A fingertip presses this part, with up to 7.3 N and often in a wet glove, to free the needle of a pocket compass. It goes onto a brass pin 2 mm across whose top is 2.6 mm above the case's face; the pin has a groove 1.5 mm across, from 0.6 to 1.8 mm above that face, and moves down by 0.8 mm and up by 0.3. Round the pin the case has a seat 5.5 mm across and 1 mm deep, another 1 mm pin stands 3.58 mm from the axis, and the shut lid leaves a pocket 5.6 mm across and 4.2 mm high. Fitting is by hand, without tools or adhesive, from -20 to 50 C, for 1,500 instruments a year.

A part that must grip a groove without adhesive has to stretch, so I choose silicone, which stays soft at -20 C. It is compression moulded in white, easy to find against the case.

The bore is 1.8 mm for the 2 mm pin, so it grips all along. Inside it a bead, 1.5 mm across and 1 mm high, drops into the groove and keeps the button from being pulled off. The mould's core can be stripped out past it because the rubber gives.

At 5 mm across, the button has 0.25 mm a side in its seat and passes the small pin by 0.58 mm. Its lower end is 0.2 mm below the case's face, which leaves exactly the 0.8 mm of stroke above the seat's floor. The top stands 3.6 mm proud, 3.9 with the pin fully up, still under the lid's 4.2 mm. It is rounded by 0.7 mm for the finger, with 1 mm of rubber over the pin.

The part in CadQuery (millimetres):

```python
"""Button, about the pin's axis. z counts up from the case's underside, so the case's face is at z = 23."""

import cadquery as cq

BUTTON_D = 5
BUTTON_Z = (22.8, 26.6)
STEM_D = 2
STEM_TOP = 25.6


def ring(bore, outside, z0, z1):
    return cq.Workplane("XY", origin=(0, 0, z0)).circle(outside / 2).circle(bore / 2).extrude(z1 - z0)


def rod(d, z0, z1):
    return cq.Workplane("XY", origin=(0, 0, z0)).circle(d / 2).extrude(z1 - z0)


button = (
    rod(BUTTON_D, *BUTTON_Z)
    .faces(">Z")
    .edges()
    .fillet(0.7)
    .cut(rod(STEM_D - 0.2, BUTTON_Z[0], STEM_TOP))
    .union(ring(STEM_D - 0.5, STEM_D, STEM_TOP - 1.9, STEM_TOP - 0.9))  # bead in the groove of the stem
)

result = button
```
